Background: a robot's wheel leg bolts to the front of a beam with an upright plate and to its underside with a level shelf. Plate and shelf are 6 mm steel and meet at a right angle. The corner needs stiffening from below.

Requirements, measured from the inner corner on the leg's centreline:
- Carry 400 N m that tries to open or close the corner, in both directions, when a wheel jams.
- The shelf runs 80 mm to the rear; the plate runs 139 mm down.
- A weld runs along the corner.
- Shelf bolts: heads 13 mm wide, 18 mm to each side of the centreline, 20 and 60 mm behind the plate. A key must reach them from below.
- A connector on the plate begins 99 mm down.
- Exposed to mud and rain.
- 30 pieces a year.

A single web on the centreline, between the bolt rows, is enough if it is deep. I make it 6 mm S355, laser cut and welded to both plates. It stands 8.5 mm clear of the screw heads on each side, so the key goes straight up.

It runs 76 mm along the shelf and 80 mm down the plate, and so stops 19 mm above the connector. The free edge slopes between two 10 mm high ends, which leave blunt edges to weld round instead of sharp tips.

The weakest section runs from the corner to the sloping edge, about 56 mm deep. Taken alone, without help from the plates, it has 6 × 56² / 6 = 3,136 mm³, so 400 N m gives about 128 MPa.

The inner corner is cut off by 8 mm to pass over the weld between plate and shelf.

The model, in FreeCAD:

```python
"""Leg gusset. Drawn with x to the rear and y up, from the corner between leg plate and shelf, where it clears their weld. One side lies on z = 0, so the leg's centreline is at z = 3"""

import FreeCAD as App
import Part
from FreeCAD import Vector

PLATE = 6
LEG_GUSSET = (76, 80)

reach, drop = LEG_GUSSET
points = [(8, 0), (0, -8), (0, -drop), (10, -drop), (reach, -10), (reach, 0)]
outline = Part.makePolygon([Vector(x, y, 0) for x, y in points + points[:1]])
gusset = Part.Face(outline).extrude(Vector(0, 0, PLATE))

result = gusset
Part.show(result)
```
